A rotor's motor hangs from three arms, and each arm has two identical side plates. Four rotors make 24 plates.

Measure s outward from the rotor axis and z up from the motor plate's top. The side plates stand 20 mm apart, riveted (4 mm) to two blocks. The root block fills s 44 to 132, z 0 to 70, with rivets at s 54 and 122, z 12 and 58. The foot block, s 716 to 760, stands on the ring at z −45, with rivets at s 724 and 750, z −31.5; its base flange is 5 mm thick and is screwed down at s 745. The ring's inner face is at s 710 at z −60, and rounds over to the flat top at s 731. A bonded core fills the gap between.

One arm in three carries a housing on 4 mm bolts at (175, 58), (175, −17), (470, 32) and (615, −37). The motor's drum turns below z −14, out to s 125.

At full thrust the motor lifts each arm's root with 250 N.

The arm is a beam from ring to motor, so it should be deep at the root and may taper outward. I cut the plates from 1.2 mm 7075-T6. All joints are rivets, bolts and glue, so the alloy's poor welding does not matter.

The lower edge stays at z 2 above the motor, then steps down to −28 at s 140, 15 mm outside the drum. The plate is 97 mm deep there and narrows to the foot. Over the foot's flange, whose top is at −40, the edge runs at −39.

The weakest section is between root block and step, where the depth is 67 mm. The moment is 250 × 0.612 = 153 N m, and two plates give 1,800 mm³, so 85 MPa. That is a small part of the alloy's strength.

Fourteen 4.2 mm holes serve blocks, housing and four further ties. All plates have the housing's holes, so one cutting file makes all 24; arms without a housing get rivets there.

The part in CadQuery (millimetres):

```python
"""Arm plate, lying flat: x is s, y is the height z above the motor plate's top, and the thickness runs along the program's z."""

import math
import cadquery as cq

ARM_T = 1.2
RIVET_HOLE = 4.1
ARM_OUTLINE = [(40, 2, 2), (140, 2, 6), (140, -28, 4), (480, -28, 1500), (697, -60, 3), (712, -39, 3), (778, -39, 2), (775, -30, 4), (385, 69, 1700), (40, 69, 2)]
ARM_TIES = [(175, 58), (175, -17), (470, 32), (615, -37), (320, 51), (320, -17), (470, -20), (615, -1)]  # each through a spacer between the two plates; the first four take the housing's bolts on its arm, all others rivets
ROOT_RIVETS = [(s, z) for s in (54, 122) for z in (12, 58)]
FOOT_RIVETS = [(724, -31.5), (750, -31.5)]


def rounded(corners):
    """Lines and arcs through corners (u, v, radius)."""
    ends = []
    for before, (u, v, radius), after in zip([corners[-1], *corners], corners, [*corners[1:], corners[0]]):
        at = cq.Vector(u, v)
        a, b = (cq.Vector(*before[:2]) - at).normalized(), (cq.Vector(*after[:2]) - at).normalized()
        half = a.getAngle(b) / 2
        reach = radius / math.tan(half)
        ends.append((at + a * reach, at + (a + b).normalized() * (radius / math.sin(half) - radius), at + b * reach))
    outline = cq.Workplane("XY").moveTo(ends[-1][2].x, ends[-1][2].y)
    for start, middle, end in ends:
        outline = outline.lineTo(start.x, start.y).threePointArc((middle.x, middle.y), (end.x, end.y))
    return outline.close()


def make_arm_plate():
    return (
        rounded(ARM_OUTLINE)
        .extrude(ARM_T)
        .pushPoints([*ARM_TIES, *ROOT_RIVETS, *FOOT_RIVETS])
        .circle((RIVET_HOLE + 0.1) / 2)
        .cutThruAll()
    )


result = make_arm_plate()
```
